Two soft silicone tubes leave a pump side by side, and the rotor tries to pull them in. The part wanted is the loose upper half of the clamp that holds them.

Datum: the middle of the room on the fixed lower jaw's flat top, 58 mm wide across the tubes and 17 mm along them. The tubes lie on it 13 mm to each side of the middle. They are 6.4 mm in diameter with a 3.2 mm bore. Clamped, each should be squeezed by faces that touch a 5.4 mm circle, which holds it and leaves the bore open. An M4 thread at the datum takes a hand knob with a 10 mm neck and a 20 mm stud.

If the rotor stalls, each tube is pulled with up to 27 N. Tubes are changed by hand, often, and liquid may drip here. Quantity: 60 a year.

The squeeze should not depend on how hard someone turns the knob, so the jaw must close on a solid stop. It bears on the lower jaw between the two tubes only, right under the knob. Outside them it is cut back by 1 mm, so the ends cannot touch first.

Each tube lies in a 90° vee. For a 5.4 mm circle that rests on the flat below, the vee must be 2.7 × (1 + √2) = 6.5 mm deep. The tube is then held along three lines, and its bore stays open. The tips of the vees are rounded to 2.2 mm for the cutter.

The jaw is 56 mm wide, 17 mm along the tubes and 15 mm high, which leaves 9.4 mm of metal over the rounded vees. The stud passes a 4.5 mm hole. The section is milled from the side in 6061-T6. Hard anodising stands up to frequent handling, but it chips on sharp edges. At the ends of the vees such edges would also nick the soft tubes. All edges, those of the vees and the hole included, are therefore rounded by 0.5 mm before the jaw is anodised. The grip at 27 N is to be tested.

CAD program (CadQuery, mm):

```python
"""Upper jaw."""

import math
import cadquery as cq

CLEARANCE = {2.5: 2.9, 3: 3.4, 4: 4.5, 5: 5.5}
TUBE_GRIP = 5.4
GASKET = 1
BACK_T = 18
BODY_T = 58
BODY_Y = (-GASKET - BACK_T - BODY_T, -GASKET - BACK_T)
PUMP_MID = sum(BODY_Y) / 2
TUBES_Y = (PUMP_MID - 13, PUMP_MID + 13)
JAW_W = 17
JAW_L = 56
JAW_H = 15
JAW_SLIT = 1
JAW_VEE = TUBE_GRIP / 2 * (1 + math.sqrt(2))
JAW_ROUND = 0.5

jaw = cq.Workplane("XY").box(JAW_W, JAW_L, JAW_H, centered=(True, True, False))

for y in TUBES_Y:
    vee = (
        cq.Workplane("YZ")
        .polyline([(y - PUMP_MID - JAW_VEE, 0), (y - PUMP_MID + JAW_VEE, 0), (y - PUMP_MID, JAW_VEE)])
        .close()
        .extrude(JAW_W / 2, both=True)
        .edges(">Z")
        .fillet(2.2)
    )
    jaw = jaw.cut(vee)

for ends in ((-JAW_L / 2, TUBES_Y[0] - PUMP_MID), (TUBES_Y[1] - PUMP_MID, JAW_L / 2)):  # it seats between the tubes only
    slit = (
        cq.Workplane("XY")
        .center(0, sum(ends) / 2)
        .rect(JAW_W, ends[1] - ends[0])
        .extrude(JAW_SLIT)
    )
    jaw = jaw.cut(slit)

jaw = jaw.faces(">Z").workplane(origin=(0, 0, 0)).hole(CLEARANCE[4])

# every sharp edge bounds one of these flats
jaw = jaw.faces("|X or |Z").edges().fillet(JAW_ROUND)  # for the anodising and the soft tubes

result = jaw
```
